At the top of each printer tower, one piece must join the tower to two beams and carry a belt's idler. Three per machine, 900 a year.

Datum: the tower's axis and the beams' underside. The tower is 20 x 20 profile, the machine's middle 161 mm away. Two 20 x 20 beams, 240 mm long, run off at 30° either side of the line to the middle; their outer faces lie 105 mm from the middle. All profiles have 6.2 mm slots.

The idler turns on an M5 bolt that points to the middle, 8 mm above the datum, adjustable 2 mm up and down. Its spacer needs a flat face 44.5 mm from the tower's axis. The belt's strands hang 32 mm from that axis, 6.4 mm either side of the line. They can pull the idler down with 126 N.

A flat roof lies on the beams, so nothing may stand above them.

Everything the corner does can be drawn in one plan view: a socket for the tower, two wings for the beams, an open pocket for the belt and a web for the idler. That makes it an extrusion in 6063-T6, faced to 20 mm so that it ends flush with the beams.

The socket has 0.3 mm of play, and two ribs enter the tower's side slots. One countersunk M4 in the rounded nose draws the tower against the outer wall, which takes up the play.

Each wing is 5 mm thick and lies on the beam's inner face. It has a hole for an M5 screw and, 30 mm away, one for a 6 mm pin. With the screw alone, the beam could turn about it.

The web is 4.5 mm thick. Its upright slot is 5.2 mm wide with 4 mm between centres, which gives the bolt its ±2 mm. The slot is milled, as it runs across the section.

CAD program (build123d, mm):

```python
"""Top corner."""

from math import cos, radians, sin
from build123d import *

PROFILE = 20
PROFILE_R = 1.5
TOWER_L, BEAM_L = 600, 240
TOWER_R = 161  # middle of the machine to a tower's axis
FACE = 105  # middle of the machine to a beam's outer face
FOOT_H = 20
BASE_H = 60
Z_ROOF = FOOT_H + TOWER_L
CLEAR = {3: 3.4, 4: 4.5, 5: 5.5, 8: 9}  # clearance holes
NOSE_Y = BEAM_L / 2 / cos(radians(30))
NOSE_R = FACE - NOSE_Y / 2
WING_T, WING_END = 5, 64.5  # thickness; its end, from the middle of the beam
WING_SCREW = 73  # from the middle of the beam, where a straight driver passes the web
WING_PIN = 103
PIN_D = 6
WEB_Y, WEB_T, POCKET_Y, POCKET_R = 112, 4.5, 148, 3
SOCKET_PLAY, SOCKET_RIB_W, SOCKET_RIB_H, CORNER_WALL = 0.3, 5.6, 1.3, 2.5
NOSE_SINK_D = 9.4
Z_IDLER = Z_ROOF - 12
IDLER_BORE = 5.2
IDLER_SLIDE = 4
DOWN = (Align.CENTER, Align.CENTER, Align.MAX)


def at(origin, z, x=None):
    """A place whose own z axis points along z."""
    return Location(Plane(origin=origin, x_dir=x, z_dir=z))


def turned(point, angle, about=(0, 0)):
    x, y, a = point[0] - about[0], point[1] - about[1], radians(angle)
    return about[0] + x * cos(a) - y * sin(a), about[1] + x * sin(a) + y * cos(a)


def rounded(points):
    """A face through corners (x, y) or (x, y, radius)."""
    with BuildSketch() as shape:
        with BuildLine():
            Polyline(*[p[:2] for p in points], close=True)
        make_face()
        for x, y, r in (p for p in points if len(p) > 2):
            fillet(shape.vertices().sort_by_distance((x, y, 0))[0], r)
    face = shape.face()
    return face if face.normal_at().Z > 0 else -face


def on_side(out, along, hand=1):
    """A point of a corner, by its distance out from the middle and along the beam beside it."""
    x, y = turned((out, along), 30)
    return hand * x, y


def wing_x(y):
    """Half the width between the wings."""
    return (FACE - PROFILE - WING_T - y / 2) / cos(radians(30))


def belt_pocket():
    near, far = WEB_Y + WEB_T, POCKET_Y
    return rounded([(wing_x(near), near, POCKET_R), (wing_x(far), far, POCKET_R), (-wing_x(far), far, POCKET_R), (-wing_x(near), near, POCKET_R)])


def corner_section():
    """Nose, tower socket, two side cavities, belt pocket, idler web and two wings, about the tower's axis."""
    seat, end = FACE - PROFILE, BEAM_L / 2
    half = [on_side(FACE, end), on_side(seat, end), on_side(seat, WING_END), on_side(seat - WING_T, WING_END), (wing_x(WEB_Y), WEB_Y)]
    with BuildSketch() as cavity:
        with Locations((0, NOSE_Y)):
            Circle(NOSE_R - CORNER_WALL)
        with Locations(Location(on_side(seat, end + CORNER_WALL), 30)):
            Rectangle(100, 50, align=(Align.CENTER, Align.MIN), mode=Mode.INTERSECT)
        with Locations((PROFILE / 2 + CORNER_WALL, TOWER_R)):
            Rectangle(50, 50, align=(Align.MIN, Align.CENTER), mode=Mode.INTERSECT)
        fillet(cavity.vertices(), 2)
    with BuildSketch() as socket:
        with Locations((0, -SOCKET_PLAY / 2)):  # the nose screw draws the tower against the outer wall
            RectangleRounded(PROFILE + SOCKET_PLAY, PROFILE + SOCKET_PLAY, PROFILE_R)
        with GridLocations(PROFILE + SOCKET_PLAY, 1, 2, 1):
            RectangleRounded(2 * SOCKET_RIB_H, SOCKET_RIB_W, 0.5, mode=Mode.SUBTRACT)
    pocket = belt_pocket()
    with BuildSketch() as section:
        with BuildLine(Plane.XY):
            Polyline(*half, *[(-x, y) for x, y in reversed(half)])
            ThreePointArc(on_side(FACE, end, -1), (0, NOSE_Y + NOSE_R), half[0])
        make_face()
        add([pocket, cavity.sketch, cavity.sketch.mirror(Plane.YZ)], mode=Mode.SUBTRACT)
        with Locations((0, TOWER_R)):
            add(socket.sketch, mode=Mode.SUBTRACT)
    return Pos(0, -TOWER_R) * section.face()


def wing_holes(rows, along):
    """Where the wings' screws or pins leave the beams' seats, pointing out of the corner."""
    return [at((x, y - TOWER_R, z), on_side(1, 0, hand), on_side(0, 1, hand))
            for z in rows for hand in (-1, 1) for x, y in [on_side(FACE - PROFILE, along, hand)]]


def nose_holes(rows):
    return [at((0, NOSE_Y + NOSE_R - TOWER_R, z), (0, 1, 0), (0, 0, 1)) for z in rows]


def corner(height, rows):
    with BuildPart() as body:
        extrude(corner_section(), amount=height, dir=(0, 0, 1))
        for along, d in ((WING_SCREW, CLEAR[5]), (WING_PIN, PIN_D)):
            with Locations(*wing_holes(rows, along)):
                Cylinder(d / 2, WING_T + 0.5, align=DOWN, mode=Mode.SUBTRACT)
        with Locations(*nose_holes(rows)):
            CounterSinkHole(CLEAR[4] / 2, NOSE_SINK_D / 2, 5, 90)
    return body.part


MOTOR_SEAT, IDLER_SEAT = (at((0, WEB_Y - TOWER_R, z), (0, -1, 0), (1, 0, 0)) for z in (BASE_H / 2, Z_IDLER - Z_ROOF + PROFILE))


def idler_slot():
    with BuildSketch() as slot:
        SlotCenterToCenter(IDLER_SLIDE, IDLER_BORE, rotation=90)
    return slot.sketch


with BuildPart() as top:
    add(corner(PROFILE, [PROFILE / 2]))
    with BuildSketch(IDLER_SEAT):
        add(idler_slot())
    extrude(amount=-WEB_T, mode=Mode.SUBTRACT)

result = top.part
```
